Two of these sit on a ball screw's 10 mm h6 journal, one at each end of a bearing pair, passing the clamping force along the screw and giving a 12 mm shaft seal its running surface at up to 3,000 rpm. Measured outward from the bearing's inner ring (bore 10, with 0.3 mm chamfers), the seal's lip touches at 2.2 to 2.9 mm; at one end the screw's shoulder must bear clear of a housing face at 6 mm, and at the other a nut must stay clear of a seal face at 6 to 6.5 mm, where all but the first millimetre of journal is M10 x 1 thread. The clamp is 4.7 kN and thrust can add 3 kN; 6,000 are needed a year.

Pressure on the ends decides the material. Against the inner ring the contact runs from diameter 10.6 to 11.7, 19.3 mm², so 7.7 kN gives 400 MPa. Untreated C45 yields at about 305 MPa, so the collar is turned from C45, hardened to 45 HRC and then ground.

A length of 7 mm reaches 1 mm past the housing face and at least 0.5 mm past the seal face, so one piece serves both places. Its ends are identical and it cannot go on the wrong way round.

The outside is 12 h9, ground to Ra 0.4 for the lip, and left bright. Each end tapers by 0.15 over 0.4 mm, about 20°, so the lip slides on without being cut. The H7 bore has 0.15 chamfers. The ends are parallel within 0.006, since any error there would bend the screw when the nut is tightened.

The model, in FreeCAD:

```python
"""Collar."""

import FreeCAD as App
import Part
from FreeCAD import Vector

JOURNAL = 10
COLLAR_D = 12
COLLAR_L = 7
COLLAR_EDGE, COLLAR_LEAD = 0.15, 0.4  # a 20 degree lead-in for the lip

bore, track = JOURNAL / 2, COLLAR_D / 2
section = Part.makePolygon([
    Vector(bore + COLLAR_EDGE, 0, 0),
    Vector(track - COLLAR_EDGE, 0, 0),
    Vector(track, 0, COLLAR_LEAD),
    Vector(track, 0, COLLAR_L - COLLAR_LEAD),
    Vector(track - COLLAR_EDGE, 0, COLLAR_L),
    Vector(bore + COLLAR_EDGE, 0, COLLAR_L),
    Vector(bore, 0, COLLAR_L - COLLAR_EDGE),
    Vector(bore, 0, COLLAR_EDGE),
    Vector(bore + COLLAR_EDGE, 0, 0),
])
collar = Part.Face(section).revolve(Vector(0, 0, 0), Vector(0, 0, 1), 360)

result = collar
Part.show(result)
```
